Inside a robot's hollow arm, a two-part clamp grips a corrugated conduit and a thin cable beside it. The lower half, a saddle, exists; design the upper half.

- Joint plane: through the axes of conduit and cable, which are parallel and 34 mm apart.
- Conduit: 40 mm outside. One of its grooves takes a rib 1.6 mm wide, down to 37.5 mm diameter; the saddle has half of that rib at its mid-length.
- Cable: the saddle has half of a 6.2 mm round groove.
- Saddle: 24 mm long along the conduit, reaching 40 mm from the conduit's axis on the cable's side and 31 mm on the other. Two M4 threads lie 26 mm either side of the axis, for M4 × 20 screws, 12 mm deep.
- The closed clamp is drawn in through the arm's mouth: at most 25 mm above the joint plane.
- Pull along the conduit: 100 N.
- 400 a year.

Height is the tight limit, so the cap follows the conduit closely: an arch of 23 mm radius over a 40.2 mm bore, with a wall of about 3 mm. That stays 2 mm inside the room allowed.

Flat ears, 10 mm thick, carry the screws, so an M4 × 20 enters the saddle by 10 mm and stops 2 mm short of the thread's end. Their seats are spot-faced to 8 mm where the arch runs close.

The rib continues the saddle's, and holds the conduit by its shape alone: the closed bore is 0.2 mm wider than the conduit and doesn't squeeze it. On this half, 100 N presses on about 76 mm², or 1.3 MPa. The cable's half groove lies outside one screw, with more than 2 mm of metal on both sides.

I mill it from 6061-T6 plate and drill the screw holes on edge. The arch's foot is rounded by 3.5 mm.

CAD program (CadQuery, mm):

```python
"""Clamp cap. The joint plane is y = 27, with the conduit's axis along z at x = 0 and the cable on -x; y = 0 is the saddle's foot."""

import math
import cadquery as cq

LEAD = 0.5
CLEARANCE = {3: 3.4, 4: 4.5, 5: 5.5, 6: 6.6, 8: 9, 10: 11}
COUNTERBORE = {3: 6.5, 4: 8, 5: 10, 6: 11, 8: 15, 10: 18}

CONDUIT = 40
CLAMP_THICK, CLAMP_BASE, CLAMP_RING, CLAMP_SPAN, CLAMP_EAR = 24, 7, 3, (-40, 31), 10
CLAMP_SPLIT, CLAMP_BORE, CLAMP_RIB = CLAMP_BASE + CONDUIT / 2, CONDUIT + 0.2, (37.5, 1.6)
FEEDER_CABLE, FEEDER_CABLE_AT = 6.2, (-34, CLAMP_SPLIT)


def turn(profile, place):
    """Revolves a profile of (diameter, z) about the z of a place."""
    return (
        cq.Workplane("XZ", origin=(*place, 0))
        .polyline([(d / 2, z) for d, z in profile])
        .close()
        .revolve(360, (0, 0), (0, 1))
    )


def bore(d, half, place, rib=()):
    """A bore from -half to half, with a lead-in at each mouth and the rib's (diameter, z) points left between."""
    mouth = d + 2 * LEAD
    return turn(
        [(0, -half), (mouth, -half), (d, LEAD - half), *rib, (d, half - LEAD), (mouth, half), (0, half)],
        place,
    )


(back, front), ear, crown = CLAMP_SPAN, CLAMP_SPLIT + CLAMP_EAR, CONDUIT / 2 + CLAMP_RING
half, (rib, wide) = CLAMP_THICK / 2, CLAMP_RIB
root = math.sqrt(crown**2 - CLAMP_EAR**2)  # where the crown meets the ears

cap = (
    cq.Workplane("XY")
    .moveTo(back, CLAMP_SPLIT)
    .lineTo(front, CLAMP_SPLIT)
    .lineTo(front, ear)
    .lineTo(root, ear)
    .threePointArc((0, CLAMP_SPLIT + crown), (-root, ear))
    .lineTo(back, ear)
    .close()
    .extrude(half, both=True)
)
cap = cap.edges("|Z").edges("<X").edges(">Y").fillet(4)
cap = (
    cap.edges("|Z")
    .edges(cq.selectors.BoxSelector((-crown, ear - 0.01, -half), (crown, ear + 0.01, half)))
    .fillet(3.5)
)

conduit_rib = [(CLAMP_BORE, -wide / 2), (rib, -wide / 2), (rib, wide / 2), (CLAMP_BORE, wide / 2)]
cap = cap.cut(bore(CLAMP_BORE, half, (0, CLAMP_SPLIT), conduit_rib))
cap = cap.cut(bore(FEEDER_CABLE, half, FEEDER_CABLE_AT))

# Clearance holes, with counterbores that reach sink above the seats.
sink = 8
result = (
    cap.copyWorkplane(cq.Workplane("ZX", origin=(0, ear + sink, 0)))
    .pushPoints([(0, -26), (0, 26)])
    .cboreHole(CLEARANCE[4], COUNTERBORE[4], sink)
)
```
